Live 400 V copper links run past an earthed steel core clamp in a transformer's oil, and need a firm insulating backing between them and the clamp. From the middle of the clamp's face, which is 990 mm long and formed by two flange tips 100 mm apart over all, the links spread 342 mm to each side, reach down to 45 mm below mid-height and lie 12 mm in front; three M10 bolts clamp the stack 20 mm above mid-height, at 360 mm to the left and at 50 and 360 mm to the right. Two cured glass bands, 30 mm wide and 1.5 mm thick, cross the tips 125 mm to either side, and the backing goes in from above when bands and links are already there; 300 are needed a year.

This backing must insulate and also stand being clamped, so it is a board of densified wood, sawn to 820 × 100 × 12 mm. The thickness fills the space between clamp and links, so the bolts press the copper against a solid stack.

The height covers both flange tips, and the lower ends of the links stop 5 mm above the board's bottom edge. The length runs 50 mm past the outer bolts, which leaves ample wood round their 11 mm holes.

The glass bands would hold a flat board off the steel. Two grooves in its back, 34 mm wide and 2 mm deep, clear them by 2 mm at each side and 0.5 mm in depth, so the board rests on the flange tips. The grooves run from top to bottom, because the board slides down over bands that are already cured. They leave 10 mm of wood behind the links.

The model, in FreeCAD:

```python
"""Link board. It lies between the clamp and the phase links; the yoke's bands pass through the grooves in its back."""

import FreeCAD as App
import Part
from FreeCAD import Vector

CLEAR = {5: 5.5, 8: 9, 10: 11, 12: 14, 16: 18, 20: 22}
SKID_H = 120
TRAY_T = 4
FLOOR_Z = SKID_H + TRAY_T
WINDOW_H = 710
PACKETS = [(140, 100), (130, 114), (120, 121), (110, 125), (95, 130), (80, 132), (60, 134)]  # strip width, half stack
CORE_W, CORE_Y = PACKETS[0][0], PACKETS[-1][1]
FOOT_T = 15
FOOT_PAD_T = 5
BUFFER_GAP = 16
FOOT_Z = FLOOR_Z + BUFFER_GAP
CORE_Z0 = FOOT_Z + FOOT_T + FOOT_PAD_T
CORE_Z1 = CORE_Z0 + WINDOW_H + 2 * CORE_W
LINER_T = 3
CLAMP_H = 100
CLAMP_W = 65
CLAMP_Y = CORE_Y + LINER_T
CLAMP_ZS = (CORE_Z0 + CLAMP_H / 2, CORE_Z1 - CLAMP_H / 2)
YOKE_BAND_X = 125
BAR_T = 10
START_Y = -229
BAR_TOP = 1095
FINISH_TOP = 1145
LINK_Y = START_Y + BAR_T
BRACKET_Y = CLAMP_Y + CLAMP_W
CLEAT_L = 820
BRACE_XS, BRACE_Z = (-360, 50, 360), (BAR_TOP + FINISH_TOP) / 2  # three bolts clamp all the LV leads to the upper front clamp
BAND_WAY_W = 34
BAND_WAY_H = 2


def plate(length, width, thickness, holes=()):
    """A plate or flat bar on z = 0; holes are (x, y, diameter)."""
    p = Part.makeBox(length, width, thickness, Vector(-length / 2, -width / 2, 0))
    for x, y, d in holes:
        p = p.cut(Part.makeCylinder(d / 2, thickness, Vector(x, y, 0)))
    return p


p = plate(CLEAT_L, CLAMP_H, -LINK_Y - BAR_T / 2 - BRACKET_Y, [(x, BRACE_Z - CLAMP_ZS[1], CLEAR[10]) for x in BRACE_XS])
for x in (-YOKE_BAND_X, YOKE_BAND_X):
    p = p.cut(Part.makeBox(BAND_WAY_W, CLAMP_H, BAND_WAY_H, Vector(x - BAND_WAY_W / 2, -CLAMP_H / 2, 0)))

result = p
Part.show(result)
```
